- Brings one source's 200 A from its terminal to the fixed contact of a transfer switch. 12,000 a year.
- Datum: the moving contacts' shaft axis; "out" is sideways from it, "forward" away from the wall.
- Housing: a shelf 36 mm forward, between ledges 24.4 mm apart. M4 screws come through it from behind, 43 mm out, 7.5 mm either side of the middle.
- Terminal: a link or cable lug, up to 22 mm wide, lies on the bar 40 mm forward. Its M6 bolt is 49.5 mm out, and no spanner reaches behind.
- Contact pad: 15 x 7.5 mm, brazed on. Its seat is centred 21.2 mm out and 31.1 mm forward, faces the shaft's side and leans outward by 17 degrees.
- Steel yoke: grips the bar behind the pad, 16.1 mm between its legs, and takes the closing blow.
- A 14 mm wide arc runner is brazed on top, 31 to 37.5 mm out; two of the four also get a sensing tab underneath.

Current sets the section. The bar is 24 x 4 mm copper, and at the 8.7 mm hole for a pressed-in M6 nut (24 - 8.7) x 4 = 61 mm² remain. That is 3.3 A/mm² at 200 A. The captive nut is there because the bolt can be turned only from the front.

The inner end is bent down by 73 degrees, so that the pad's seat leans at the 17 degrees of the closed fingers and the pads meet flat. The inside radius is 4 mm, equal to the thickness, which soft copper takes without cracking.

From 35 mm out inward the bar narrows to 16 mm to enter the yoke. It still has 64 mm² there, more than at the nut hole.

The two M4 threads go through the full 4 mm, nearly six turns. At 24 mm the bar has 0.4 mm of play between the ledges, which stop it turning under the terminal's bolt.

It is stamped in a progressive die and silver plated after brazing, to keep the bolted joint's resistance low.

The part in FreeCAD (millimetres):

```python
"""Contact bar. A source bar. Its nose is narrowed for the yoke, and bent down into the chamber so that its pad lies flat under the fingers' pads.

x runs across the bar, y out from the shaft's axis and z forward; z = 0 lies 28 mm behind that axis."""

from math import cos, radians, sin, tan

import FreeCAD as App
import Part
from FreeCAD import Vector

CLINCH_HOLE = 8.7  # clinch nut M6
SHAFT_Z, SWING, FINGER_GIVE = 28, 22, 5
LEAN = SWING - FINGER_GIVE
FINGER_PIVOT = 13
HEAD_W = 14
PAD_T = 1.5
ARMATURE_ALONG = (16.5, 31)
NOSE_W, NOSE_ROOT = 16, 35
BAR_W = 24
BAR_T = 4
BAR_TOP = 68
BAR_END = 62
BAR_LUG_Y = 49.5
BAR_SCREW_D = 4
BAR_FIX = [(-7.5, -6.5), (7.5, -6.5)]  # from the lug's middle, y outward; the screws' tips keep the lug from turning


def on_finger(across, along):
    """The (y, z) in the contactor of a point on a finger that lies on the utility contact."""
    swing, lean = radians(SWING), radians(LEAN)
    return (FINGER_PIVOT * sin(swing) + along * sin(lean) + across * cos(lean),
            SHAFT_Z + FINGER_PIVOT * cos(swing) + along * cos(lean) - across * sin(lean))


def contact_bar_line():
    """The middle line of the bar's section, as points in the YZ plane: end, bend and tip."""
    tip, z = on_finger(HEAD_W / 2 + 2 * PAD_T + BAR_T / 2, ARMATURE_ALONG[0]), BAR_TOP - BAR_T / 2
    bend_y = tip[0] + (z - tip[1]) * tan(radians(LEAN))
    return Vector(0, BAR_END, z), Vector(0, bend_y, z), Vector(0, *tip)


def folded(middle, t, r):
    """The section of a bar of thickness t that is bent down along a middle line, with the inside radius r."""
    end, bend, tip = middle
    turn = radians(90 - LEAN)
    centre = bend + Vector(0, (r + t / 2) * tan(turn / 2), -(r + t / 2))

    def outward(angle):
        return Vector(0, -sin(angle), cos(angle))

    def around(radius, angle):
        return centre + outward(angle) * radius

    top, bottom = end + Vector(0, 0, t / 2), end - Vector(0, 0, t / 2)
    tip_out, tip_in = tip + outward(turn) * (t / 2), tip - outward(turn) * (t / 2)
    outer = [around(r + t, a) for a in (0, turn / 2, turn)]
    inner = [around(r, a) for a in (turn, turn / 2, 0)]
    edges = [
        Part.LineSegment(top, outer[0]),
        Part.Arc(*outer),
        Part.LineSegment(outer[2], tip_out),
        Part.LineSegment(tip_out, tip_in),
        Part.LineSegment(tip_in, inner[0]),
        Part.Arc(*inner),
        Part.LineSegment(inner[2], bottom),
        Part.LineSegment(bottom, top),
    ]
    return Part.Face(Part.Wire([edge.toShape() for edge in edges]))


def contact_bar_plan(tip):
    """The bar's outline from above, as a block up to the bar's top."""
    half = [(NOSE_W / 2, tip), (NOSE_W / 2, NOSE_ROOT), (BAR_W / 2, NOSE_ROOT), (BAR_W / 2, BAR_END)]
    corners = [Vector(x, y, 0) for x, y in half] + [Vector(-x, y, 0) for x, y in reversed(half)]
    block = Part.Face(Part.makePolygon(corners + corners[:1])).extrude(Vector(0, 0, BAR_TOP))
    roots = [e for e in block.Edges
             if abs(abs(e.CenterOfMass.x) - NOSE_W / 2) < 1e-6 and abs(e.CenterOfMass.y - NOSE_ROOT) < 1e-6]
    return block.makeFillet(2, roots)


def hole(d, x, y):
    return Part.makeCylinder(d / 2, BAR_T, Vector(x, y, BAR_TOP - BAR_T))


section = folded(contact_bar_line(), BAR_T, BAR_T)
section.translate(Vector(-BAR_W / 2, 0, 0))
bar = section.extrude(Vector(BAR_W, 0, 0))
bar = bar.common(contact_bar_plan(0))
bar = bar.cut(hole(CLINCH_HOLE, 0, BAR_LUG_Y))
for dx, dy in BAR_FIX:
    bar = bar.cut(hole(BAR_SCREW_D, dx, BAR_LUG_Y + dy))

result = bar.removeSplitter()
Part.show(result)
```
